This layer of a steering servo's housing holds the motor and gives its heat, up to 2.2 W without a pause, to the outside air. The motor is switched off when its seat passes 80 °C. It is 23 mm tall between two plastic layers of 59 × 29 mm with 3 mm corners; their 1.2 mm locating lips have outer faces 54.8 and 24.8 mm apart. From the centre of its underside, the motor is 24 mm across, upright at x 12.5, and fills nearly the whole height. The lips run only from x −18.5 to −10.5 along both sides and from y −8 to 8 at the ends; the lower layer has an end lip only at +x. Six 2 mm screws pass through at x ±26.5 and −6.8, y ±11.5. A circuit board is held up against the underside by M2 screws at (−20.5, ±8.5). At the −x end a rubber boot for the lead, with a neck 6.6 mm wide and 3.8 mm high, rises from the underside and must be squeezed 0.2 mm on each side and at the top. We need 20,000 a year, for dusty outdoor use.

Heat decides the material: 6063 conducts well and extrudes into thin sections. Motor seat, screw channels and board bosses all run straight through, so one section gives them all, and sawn lengths need only local machining.

The walls are 2 mm. The seat is extruded undersize and bored to 24.1 mm, leaving a thin gap for paste. It opens 16.4 mm wide toward the near end, because a closed ring would leave a sliver of a chamber only 1.4 mm wide there. The 2.4 mm screw channels are open at the side too, so the die needs no thin separate cores.

Fourteen grooves a side, 0.7 mm wide and 0.9 mm deep at 1.5 mm pitch, are milled straight through the corners. They add about 2,800 mm² of surface but hardly any cooling, because air barely moves in slots this narrow; the cooling must be reckoned on the plain outside, about 3,900 mm². At about 15 W/m²K in still air, radiation included, 2.2 W warms that by 2.2 / (0.0039 × 15) = 38 K, so the seat stays below 80 °C in shaded air of up to about 42 °C. The grooves are not needed for this and should be left out, which saves their milling, unless they are wanted for looks. As drawn, they still leave 1.1 mm of wall, or 0.9 mm beside the screw channels. The boot's notch is 6.2 × 3.6 mm, and the two M2 threads are 6 mm deep.

CAD program (CadQuery, mm):

```python
"""Middle case."""

import math
import cadquery as cq

LENGTH, WIDTH, CORNER_R = 59, 29, 3
MIDDLE_H = 23
LEAD_IN = 0.3
MESH_1 = (0.4, 10, 50, 0.08)
MESH_4 = (0.8, 11, 29, 0.035)
OUTPUT_X = -15.5
MIDDLE_X = OUTPUT_X + MESH_4[0] * sum(MESH_4[1:3]) / 2
MOTOR_X = MIDDLE_X + MESH_1[0] * sum(MESH_1[1:3]) / 2  # two gear centre distances from the output shaft
CORNER_X, SCREW_Y, MID_SCREW_X = LENGTH / 2 - CORNER_R, WIDTH / 2 - CORNER_R, -6.8
SCREWS = [(x, side * SCREW_Y) for x in (-CORNER_X, MID_SCREW_X, CORNER_X) for side in (-1, 1)]
GROOVES, GROOVE_PITCH, GROOVE_W, GROOVE_DEPTH = 14, 1.5, 0.7, 0.9
MIDDLE_WALL, SEAT_PLAY, SEAT_STOCK, SEAT_WALL, SEAT_MOUTH, SEAT_HORN_X = 2, 0.1, 0.25, 1.6, 16.4, 9
PORT_D, PORT_BOSS_D, PORT_MOUTH, PROFILE_R = 2.4, 5, 1.8, 0.4  # open screw channels
BOARD_SCREWS = [(-20.5, side * 8.5) for side in (-1, 1)]
BOARD_BOSS_D = 4
BOARD_THREAD_L = 6
BOARD_DRILL_D = 1.6
BOARD_DRILL_L = 7.5
NOTCH_W = 6.2
NOTCH_H = 3.6
MOTOR_D = 24
SMALL_SCREW_D = 2


def bosses_outline(diameter):
    """A boss round each case screw, run into the walls beside it."""
    reach = CORNER_R - 1
    outline = cq.Sketch().push(SCREWS).circle(diameter / 2).reset()
    for x, y in SCREWS:
        outline.push([(x, y + math.copysign(reach / 2, y))]).rect(diameter, reach).reset()
        if x != MID_SCREW_X:
            outline.push([(x + math.copysign(reach / 2, x), y)]).rect(reach, diameter).reset()
    return outline.clean()


def sharp_corners(face):
    """The vertices at which an outline turns by more than a few degrees."""
    corners = []
    for vertex in face.Vertices():
        headings = [
            edge.tangentAt(end)
            for edge in face.Edges()
            for end in (0, 1)
            if (edge.positionAt(end) - vertex.Center()).Length < 0.001
        ]
        if abs(headings[0].dot(headings[1])) < 0.99:
            corners.append(vertex)
    return corners


def middle_room():
    """The room inside the section: it leaves a thin box with a round seat for the motor, six open screw channels and two bosses for the board."""
    seat = (
        cq.Sketch()
        .push([(MOTOR_X, 0)])
        .circle(MOTOR_D / 2 + SEAT_WALL)
        .reset()
        .push([(MOTOR_X + SEAT_HORN_X + LENGTH / 2, 0)])
        .rect(LENGTH, WIDTH, mode="s")
        .reset()
    )
    room = (
        cq.Sketch()
        .rect(LENGTH - 2 * MIDDLE_WALL, WIDTH - 2 * MIDDLE_WALL)
        .face(bosses_outline(PORT_BOSS_D), mode="s")
        .push(BOARD_SCREWS)
        .circle(BOARD_BOSS_D / 2, mode="s")
        .reset()
        .push([(x, y + math.copysign(WIDTH / 2, y)) for x, y in BOARD_SCREWS])
        .rect(MIDDLE_WALL, WIDTH, mode="s")
        .reset()
        .face(seat, mode="s")
        .push([(MOTOR_X, 0)])
        .circle(MOTOR_D / 2 - SEAT_STOCK)
        .reset()
        .push([(MOTOR_X + (SEAT_HORN_X + 1) / 2, 0)])
        .rect(SEAT_HORN_X + 1, SEAT_MOUTH)
        .reset()
        .push(SCREWS)
        .circle(PORT_D / 2)
        .reset()
    )
    mouth_l = PORT_BOSS_D / 2 + 0.2
    for x, y in SCREWS:
        inward = math.atan2(-y, 0 if x == MID_SCREW_X else -math.copysign(abs(y), x))
        middle = (x + mouth_l / 2 * math.cos(inward), y + mouth_l / 2 * math.sin(inward))
        room.push([middle]).rect(mouth_l, PORT_MOUTH, angle=math.degrees(inward)).reset()
    return [face.fillet2D(PROFILE_R, sharp_corners(face)) for face in room.clean().faces().vals()]


case = (
    cq.Workplane("XY")
    .rect(LENGTH, WIDTH)
    .extrude(MIDDLE_H)
    .edges("|Z")
    .fillet(CORNER_R)
    .cut(cq.Workplane("XY").newObject(middle_room()).extrude(MIDDLE_H))
)

seat_r = (MOTOR_D + SEAT_PLAY) / 2
case = case.cut(cq.Workplane("XY").center(MOTOR_X, 0).circle(seat_r).extrude(MIDDLE_H))
case = case.cut(
    cq.Workplane(obj=cq.Solid.makeCone(seat_r, seat_r + LEAD_IN, LEAD_IN, cq.Vector(MOTOR_X, 0, MIDDLE_H - LEAD_IN)))
)

# Grooves along both sides, straight through the corners
case = case.cut(
    cq.Workplane("YZ")
    .center(0, MIDDLE_H / 2)
    .rarray(WIDTH, GROOVE_PITCH, 2, GROOVES)
    .rect(2 * GROOVE_DEPTH, GROOVE_W)
    .extrude(LENGTH / 2, both=True)
)

# Notch for the boot
case = case.cut(cq.Workplane("YZ").workplane(offset=-LENGTH / 2).rect(NOTCH_W, 2 * NOTCH_H).extrude(MIDDLE_WALL))

# Tapped holes for the board
board_holes = cq.Workplane("XY").pushPoints(BOARD_SCREWS)
case = case.cut(board_holes.circle(BOARD_DRILL_D / 2).extrude(BOARD_DRILL_L, combine=False))
board_threads = cq.Workplane("XY").pushPoints(BOARD_SCREWS)
case = case.cut(board_threads.circle(SMALL_SCREW_D / 2).extrude(BOARD_THREAD_L, combine=False))

result = case
```
